One piece must join a drone's boom to its two V-tail panels. Distances are from the boom's rear end, on its axis.
- Boom: 25 outside, 22 inside, with notches 3 wide and 6 deep at top and bottom of its end.
- Each panel's root is 19 to the side at axis height, and the panel rises at 30°. Its nose is 68 ahead.
- Two 8 mm spars stick out 26 from each root: left 60.5 and 147.5 aft, right 49.5 and 136.5 aft.
- One servo lead goes from the boom's bore into each panel, 171 aft.
- Air load: 30 N on each panel, 190 out from its root.
- In a nose-high landing it must touch before the neutral control surfaces, which end 342 aft at about axis height. The rear feet are 863 ahead and 143 down.
- Mass this far aft upsets the balance. Two a year.

Each panel brings 30 x 0.19 = 5.7 N m to its root, through spars that can enter only 26. Their left and right positions differ by 11, so each socket can run past the centreline beside its opposite number instead of stopping short of it.

Four slanting sockets, a keyed boom seat and a thin fairing in one piece suit sintered PA12. The outer wall is only 1, since it lies far aft, and so is the sleeve round the boom; the spar sockets get 1.85. The boom enters 140 deep in a 25.3 bore, and two keys on its floor fit the notches, so the tail cannot be glued on askew. The flanks lie in the panels' root planes and give them a glue face.

A 4 mm keel reaches 36 below the axis near the rear end and touches at about 5.8° nose-up, before the neutral surfaces. A rib inside backs it. Three 10 mm holes underneath drain water and powder, and two 9 mm holes pass the leads.

The part in build123d (millimetres):

```python
"""Tail hub. x points to the left, y aft and z up. The boom's axis is x = z = 0, and its rear end lies at y = 1150."""

import math
from build123d import *

BOND = 0.3  # glue gap round a tube, on the diameter
KEY_W, KEY_L, KEY_PLAY = 3, 6, 0.1  # width and depth of the notches in the boom's end, and the keys' play on each side
SKID_W = 4
TAIL_SKID = ((1268, -20), (1312, -36), (1332, -36), (1336, -20))
BOOM_D = 25
BOOM_BORE = 22
BOOM_END = 1150
TAIL_X = 19
TAIL_ANGLE = 30
TAIL_ROOT = (1082, 412, 1412)
TAIL_SPAR_D = 8
TAIL_SOCKET = 26
TAIL_STAGGER = 5.5
TAIL_LEAD_Y = 1321
TAIL_SPARS = ((1205, 150), (1292, 390))  # y and reach
HUB_FROM, HUB_TO, HUB_WALL = 1010, 1338, 1
ADD = Mode.ADD
CUT = Mode.SUBTRACT
BASE = (Align.CENTER, Align.CENTER, Align.MIN)
FAR = 2000
SIDES = (1, -1)


def sin(a):
    return math.sin(math.radians(a))


def cos(a):
    return math.cos(math.radians(a))


def tan(a):
    return math.tan(math.radians(a))


def around(middle, size):
    return middle - size / 2, middle + size / 2


def block(xs, ys, zs, mode=ADD, frame=Plane.XY):
    """A box between two values on each axis."""
    with Locations(frame.location * Pos(sum(xs) / 2, sum(ys) / 2, sum(zs) / 2)):
        Box(*(abs(b - a) for a, b in (xs, ys, zs)), mode=mode)


def rod(a, b, d, mode=ADD, frame=Plane.XY):
    """A boss or a bore from one point to another."""
    a, b = (frame.from_local_coords(Vector(p)) for p in (a, b))
    with Locations(Plane(a, z_dir=b - a).location):
        Cylinder(d / 2, (b - a).length, align=BASE, mode=mode)


def lead_in(mouth, inward, d, size=0.5, frame=Plane.XY):
    """A 45 degree chamfer at the mouth of a bore."""
    a = frame.from_local_coords(Vector(mouth))
    with Locations(Plane(a, z_dir=frame.from_local_coords(Vector(mouth) + Vector(inward)) - a).location):
        Cone(d / 2 + size, d / 2 - 0.1, size + 0.1, align=BASE, mode=CUT)


def tube_keys(end, d, bore):
    """Two round-nosed keys on the floor of a socket, for the notches in a tube's end. The plane's z points out of the tube."""
    width, nose = KEY_W - 2 * KEY_PLAY, KEY_W / 2 - KEY_L + BOND
    for side in SIDES:
        xs = (side * (bore / 2 - 0.3), side * (d / 2 + 0.6))
        block(xs, around(0, width), (nose, 0), frame=end)
        rod((xs[0], 0, nose), (xs[1], 0, nose), width, frame=end)


def outline(plane, *runs):
    """A face from runs of points: two make a line, three an arc, more a spline. Lines close the gaps between them."""
    runs = [[plane.from_local_coords(Vector(p)) for p in run] for run in runs]
    edges = []
    for run, after in zip(runs, runs[1:] + runs[:1]):
        if len(run) == 2:
            edges.append(Edge.make_line(*run))
        elif len(run) == 3:
            edges.append(Edge.make_three_point_arc(*run))
        elif len(run) > 3:
            edges.append(Edge.make_spline(run, parameters=list(range(len(run)))))
        if (after[0] - run[-1]).length > 1e-6:
            edges.append(Edge.make_line(run[-1], after[0]))
    return Face(Wire(edges))


def corners(plane, points, radius=0):
    face = outline(plane, *[[p] for p in points])
    return face.fillet_2d(radius, face.vertices()) if radius else face


def at_y(y):
    return Plane.XZ.offset(-y)


TAIL_PLANE = Plane((TAIL_X, 0, 0), x_dir=(cos(TAIL_ANGLE), 0, sin(TAIL_ANGLE)), z_dir=(-sin(TAIL_ANGLE), 0, cos(TAIL_ANGLE)))


def on_root(z):
    return TAIL_X - z * tan(TAIL_ANGLE), z


HUB_ROWS = ((HUB_FROM, (6, 16), (35, -21), (31, -24)), (TAIL_ROOT[0] - 2, on_root(19), on_root(-16), (22, -23)),
            (1120, on_root(19), on_root(-10), (16, -22)), (HUB_TO, on_root(15), on_root(-10), (14, -20)))


def hub_body(wall=0):
    faces = []
    for y, ridge, flank, keel in HUB_ROWS:
        half = [(ridge[0] - 0.7 * wall, ridge[1] - wall), (flank[0] - 1.4 * wall, flank[1] + 0.2 * wall), (keel[0] - 0.5 * wall, keel[1] + wall)]
        faces.append(corners(at_y(min(max(y, HUB_FROM + wall), HUB_TO - wall)), half + [(-x, z) for x, z in half[::-1]]))
    loft(faces, ruled=True)


def tail_axis(side, y, x0, x1):
    return [Vector(side * p.X, p.Y, p.Z) for p in (TAIL_PLANE.from_local_coords((x, y, 0)) for x in (x0, x1))]


with BuildPart() as room:
    hub_body(HUB_WALL)
    rod((0, HUB_FROM, 0), (0, BOOM_END + 1, 0), BOOM_D + BOND + 2 * HUB_WALL, CUT)
    block((-50, 50), (BOOM_END, BOOM_END + 2), (-50, 50), CUT)
    block(around(0, SKID_W), (TAIL_SPARS[1][0] - 10, FAR), (-50, -8), CUT)  # a rib over the skid
    for side in SIDES:
        for y, _ in TAIL_SPARS:
            rod(*tail_axis(side, y + side * TAIL_STAGGER, 1, -TAIL_SOCKET - 12), TAIL_SPAR_D + 4, CUT)
with BuildPart() as hub:
    hub_body()
    extrude(corners(Plane.YZ, TAIL_SKID), SKID_W / 2, both=True)
    add(room.part, mode=CUT)
    rod((0, HUB_FROM - 1, 0), (0, BOOM_END, 0), BOOM_D + BOND, CUT)
    lead_in((0, HUB_FROM, 0), (0, 1, 0), BOOM_D + BOND, 0.4)
    tube_keys(Plane((0, BOOM_END, 0), x_dir=(0, 0, 1), z_dir=(0, 1, 0)), BOOM_D, BOOM_BORE)
    rod((0, BOOM_END - 1, 0), (0, BOOM_END + 3, 0), BOOM_BORE - 2, CUT)
    for side in SIDES:
        for y, _ in TAIL_SPARS:
            rod(*tail_axis(side, y + side * TAIL_STAGGER, 1, -TAIL_SOCKET), TAIL_SPAR_D + BOND, CUT)
        rod(*tail_axis(side, TAIL_LEAD_Y, 1, -3), 9, CUT)
    # Drain and powder holes in the underside
    for y in (1040, 1130, 1250):
        rod((0, y, -30), (0, y, -17), 10, CUT)

result = hub.part
```
